One person lifts a 12.5 kg airboat by this part, often with a jerk out of mud: allow 370 N upward, 154 mm forward of the datum. The datum is the first of two M5 holes, 20 mm apart fore and aft, in the top of a sheet-metal air duct, which is arched from side to side to an outer radius of 185 mm. The other fixing is an upright plate facing forward, 250 mm ahead of the datum, with M5 holes 229 and 249 mm below the duct's top. Between them stands a hot engine whose spark plug cap reaches to 49 mm below the duct's top, and a hand must pass above it. The part is outdoors all year. 200 are needed annually.

A round tube suits the hand and can span from duct to plate in one piece. I use 20 × 1.5 mm 6063, bent soft, aged to T6 and then powder coated. One bend of 60 mm radius joins the level grip to the upright leg.

Counted as hinged at its ends, the grip spans 240 mm from the inner duct screw to the leg. The bending moment is 370 × 134 × 106 / 240 = 21.9 N·m. Divided by 375 mm³, that is 58 MPa, well within aged 6063.

Both ends are pressed flat over 40 mm, so they seat on the sheet without brackets or welds. On the duct's arch the flat bears along its middle and stands 0.6 mm clear at each edge; the leg's screws keep it from rocking. Each flat is 3 mm thick and about 31 mm wide, with two 5.5 mm holes. The flats lie on the tube's lower and aft sides, which keeps the grip's underside level with the duct's top, 49 mm above the plug cap. A 4 mm hole near each end vents the tube in the coating bath.

CAD program (CadQuery, mm):

```python
"""Handle. y points forward, z up. The origin is on the grip's axis at the tube's aft end: 10 mm aft of the datum and 10 mm above the duct's top."""

import math
import cadquery as cq

THIN = 1.2
CLEAR = {3: 3.4, 4: 4.5, 5: 5.5, 6: 6.6}
DECK_W = 368
PROP_Z = 270
SHROUD_R = DECK_W / 2
CROWN = PROP_Z + SHROUD_R + THIN
HANDLE_D, HANDLE_WALL, HANDLE_R, HANDLE_FLAT = 20, 1.5, 60, 40
HANDLE_Y0, HANDLE_Z0, HANDLE_HOLES = 214, 196, (10, 30)
DRAIN_D, DRAIN_AT = 4, 72  # vents for the coating bath
STAND_Y = 378
STAND_L = 192
STAND_Y1 = STAND_Y + STAND_L / 2

HANDLE_Z = CROWN + HANDLE_D / 2
HANDLE_RUN, HANDLE_DROP = STAND_Y1 + HANDLE_D / 2 - HANDLE_Y0, HANDLE_Z - HANDLE_Z0


def pressed_end():
    """A tube's end along z, pressed flat toward +x and drilled, with its run-out to the round."""
    r, wide, out = HANDLE_D / 2, math.pi * (HANDLE_D - HANDLE_WALL) / 2 + HANDLE_WALL, HANDLE_FLAT + 1.2 * HANDLE_D

    def run_out(wall):
        flat = cq.Sketch().rect(2 * (HANDLE_WALL - wall), wide - 2 * wall).vertices().fillet(0.05).reset()
        tube = cq.Sketch().rect(2 * (r - wall), 2 * (r - wall)).vertices().fillet(r - wall - 0.05).reset()
        return (
            cq.Workplane("XY")
            .placeSketch(
                flat.moved(cq.Location(cq.Vector(r - HANDLE_WALL, 0, HANDLE_FLAT))),
                tube.moved(cq.Location(cq.Vector(0, 0, out))),
            )
            .loft(ruled=True)
        )

    holes = (
        cq.Workplane("YZ")
        .pushPoints([(0, z) for z in HANDLE_HOLES])
        .circle(CLEAR[5] / 2)
        .extrude(HANDLE_D)
    )
    return (
        cq.Workplane("XY", origin=(r - HANDLE_WALL, 0, 0))
        .box(2 * HANDLE_WALL, wide, HANDLE_FLAT, centered=(True, True, False))
        .union(run_out(0))
        .cut(run_out(HANDLE_WALL - 0.1))
        .cut(holes)
    )


out = HANDLE_FLAT + 1.2 * HANDLE_D
path = (
    cq.Workplane("YZ")
    .moveTo(out, 0)
    .lineTo(HANDLE_RUN - HANDLE_R, 0)
    .tangentArcPoint((HANDLE_RUN, -HANDLE_R), relative=False)
    .lineTo(HANDLE_RUN, out - HANDLE_DROP)
)
handle = (
    cq.Workplane("XZ", origin=(0, out, 0))
    .circle(HANDLE_D / 2 - 0.01)
    .circle(HANDLE_D / 2 - HANDLE_WALL)
    .sweep(path)
)

end = pressed_end()
drain = cq.Workplane("YZ", origin=(0, 0, DRAIN_AT)).circle(DRAIN_D / 2).extrude(HANDLE_D / 2)
for plane in (
    cq.Plane(origin=(0, 0, 0), xDir=(0, 0, -1), normal=(0, 1, 0)),
    cq.Plane(origin=(0, HANDLE_RUN, -HANDLE_DROP), xDir=(0, -1, 0), normal=(0, 0, 1)),
):
    handle = handle.union(cq.Workplane(obj=end.val().moved(plane.location)))
    handle = handle.cut(cq.Workplane(obj=drain.val().moved(plane.location)))

result = handle
```
